A servo motor lies above a robot's elbow with its plugs on the exposed side. It needs a guard against knocks from workpieces and loose cables. Distances run backward from the motor's mounting face; heights are from its axis.

1. The motor is 130 mm square and 210 mm long.
2. Fixing points: two M6 threads in the side face, at 55 mm, 22 mm above and below the axis.
3. Two sockets on that side, at 130 mm, have their centres 17 mm out from the face, 19 mm above and 21 mm below the axis. Their plugs point backward.
4. The cables rise from below, and must stay free to move.
5. Guard the side and the rear. The plugs should stay within reach.
6. Shop air with dust and coolant. 1,500 a year.

Knocks can come from the side and from behind, so the guard is a folded screen with an open top and bottom. The cables enter from below without touching an edge.

It is one blank of 4 mm S235, laser-cut, bent three times and powder-coated. A small foot takes the two M6 screws. From its rear edge a stay stands outward, and the side panel runs back from there, 96 mm clear of the motor's face and 184 mm high. A last bend turns the rear panel in behind the motor, about 42 mm from its end.

The stay widens downward, so the panels reach 134 mm below the axis, where the cables come up. Neither panel has a window: the lower plug would lie right behind it, and a workpiece's corner or a loose cable could come through and strike it. The plugs are reached through the open top and bottom.

The rear panel is 222 mm deep and reaches right across the motor's 130 mm width; at 133 mm it would cover only the outer 41 mm. Its lower edge rises inward to the level of the motor's underside, which leaves the cables of the motor below free to move. Like the side, it ends 15 mm below the motor's top, 31 mm above the upper plug's centre. The guard weighs 2.6 kg, about 1 kg more than with windows and the shorter panel.

CAD program (CadQuery, mm):

```python
"""Motor box.

The origin lies on the motor's side face, midway between the two screws and 55 mm behind the mounting face.
x runs forward, y up from the motor's axis, and z out from the side face.
"""

import cadquery as cq

BOX_SCREWS = [(0, -22), (0, 22)]

# The folded 4 mm sheet, seen along y: mounting flat, stay, side and rear
sheet = (
    cq.Workplane("XZ", origin=(0, 50, 0))
    .moveTo(12, 0)
    .lineTo(-17, 0)
    .tangentArcPoint((-8, 8))
    .lineTo(-25, 92)
    .tangentArcPoint((-4, 4))
    .lineTo(-193, 96)
    .tangentArcPoint((-4, -4))
    .lineTo(-197, -130)
    .lineTo(-201, -130)
    .lineTo(-201, 92)
    .tangentArcPoint((8, 8))
    .lineTo(-29, 100)
    .tangentArcPoint((8, -8))
    .lineTo(-21, 8)
    .tangentArcPoint((4, -4))
    .lineTo(12, 4)
    .close()
    .extrude(184)
)

# The mounting flat and the stay are narrower than the side
stay_cut = (
    cq.Workplane("YZ", origin=(-30, 0, 0))
    .polyline([(-60, -10), (-60, 58), (-134, 74), (-140, 74), (-140, -10)])
    .close()
    .extrude(50)
)
sheet = sheet.cut(stay_cut).edges("|Z and >X").fillet(5)

# The rear reaches right across the motor; its lower edge rises inward, over the cables of the motor below
rear_cut = (
    cq.Workplane("YZ", origin=(-210, 0, 0))
    .polyline([(-134, 52), (-68, -130), (-68, -140), (-140, -140), (-140, 52)])
    .close()
    .extrude(20)
)
sheet = sheet.cut(rear_cut)
sheet = sheet.edges("|X").edges("<Z").fillet(12)
sheet = sheet.edges("|X").edges(cq.selectors.NearestToPointSelector((-199, -134, 52))).fillet(20)

screw_holes = cq.Workplane("XY").pushPoints(BOX_SCREWS).circle(6.6 / 2).extrude(4)

result = sheet.cut(screw_holes)
```
